This cap closes the front of a robot's wrist, holds the last bearing and carries its shaft seal. Distances run forward from the bearing's outer ring.

The ring is 80 mm outside and about 60 mm inside, in an 80 mm bore whose mouth is at 3 mm. From 1.7 mm to the mouth the bore is widened to 85.4 mm, for an O-ring of 2 mm cord. The housing is 124 mm round, cut flat 47 mm above the axis, because the forearm passes at 50. It has six M5 threads on a 102 mm circle, at −18, 36, 144, 198, 246 and 294 degrees. A 63 mm flange turns in the middle, and the tool begins at 27 mm. The seal is 63 x 75 x 8 mm.

A 5 mm index pin, 7 mm deep, goes in front, 44 mm below the axis. The tool tilts the bearing with up to 185 N m. Coolant and chips hit this face. 200 a year.

The cap must press on the bearing before it touches the housing. Its spigot reaches the ring at 0, while the rim's underside lies at 3.2 mm, 0.2 mm clear of the housing, so the screws clamp the ring. The O-ring closes that gap. At 79.94 mm the spigot centres in the 80 mm bore, and with it the seal.

Aluminium 6061-T6 keeps weight off the wrist. At this volume the cap is milled from plate in two set-ups and painted outside its fits.

The 75 mm seal seat is 10 mm deep from behind and leaves an edge about 2 mm wide to press on the ring. In front, a 3 mm wall with a 64 mm hole covers the seal from chips and clears the flange by 0.5 mm.

A tilt of 185 N m pulls about 1.3 kN on the worst M5 screw. The heads are sunk 5 mm, flush with the front at 13 mm. The outline follows the housing, flat included.

CAD program (CadQuery, mm):

```python
"""J6 cap, at the front of the wrist. x runs forward along the bearing's axis and z up; the front of the bearing's outer ring, the brief's 0, is at x = 73."""

import math
import cadquery as cq

CLEARANCE = 5.5  # M5
COUNTERBORE = 10


def polar(r, angle):
    return r * math.cos(math.radians(angle)), r * math.sin(math.radians(angle))


CLAMP_GAP = 0.2  # left between two pieces whose screws must clamp a bearing's ring
WRIST_R, WRIST_TOP, WRIST_FRONT = 62, 47, 76
J6_BEARING = (50, 80, 13)
J6_SEAL = (63, 75, 8)
J6_BEARING_X = 60
J6_BEARING_END = J6_BEARING_X + J6_BEARING[2]  # the cap's spigot bears here and clamps the outer ring
J6_CAP_T = 10
FLANGE_D = 63
J6_CAP_SCREWS = [polar(51, a) for a in (-18, 36, 144, 198, 246, 294)]
J6_CAP_SUNK = 5  # depth of the counterbore
J6_SEAL_END = J6_BEARING_END + J6_SEAL[2] + 2
MARK_D = 5
MARK_DEPTH = 7


def wrist_outline(level):
    """The wrist seen along J6: round below, flat where it passes under the forearm."""
    half = math.sqrt(WRIST_R**2 - WRIST_TOP**2)
    return (
        cq.Workplane("YZ", origin=(level, 0, 0))
        .moveTo(-half, WRIST_TOP)
        .threePointArc((0, -WRIST_R), (half, WRIST_TOP))
        .close()
    )


J6_SPIGOT = J6_BEARING[1] - 0.06

front = WRIST_FRONT + J6_CAP_T
bearing_end = cq.Workplane("YZ", origin=(J6_BEARING_END, 0, 0))
front_face = cq.Workplane("YZ", origin=(front, 0, 0))

cap = wrist_outline(WRIST_FRONT + CLAMP_GAP).extrude(J6_CAP_T - CLAMP_GAP)
cap = cap.union(bearing_end.circle(J6_SPIGOT / 2).extrude(front - J6_BEARING_END))

# seal's bore, with a lead-in at its mouth
cap = cap.cut(bearing_end.circle(J6_SEAL[1] / 2).extrude(J6_SEAL_END - J6_BEARING_END))
cap = cap.faces("<X").edges(cq.selectors.RadiusNthSelector(0)).chamfer(0.5)

result = (
    cap.copyWorkplane(front_face)
    .hole(FLANGE_D + 1)
    .copyWorkplane(front_face)
    .pushPoints(J6_CAP_SCREWS)
    .cboreHole(CLEARANCE, COUNTERBORE, J6_CAP_SUNK)
    .copyWorkplane(front_face)
    .pushPoints([(0, -44)])
    .hole(MARK_D, MARK_DEPTH)
)
```
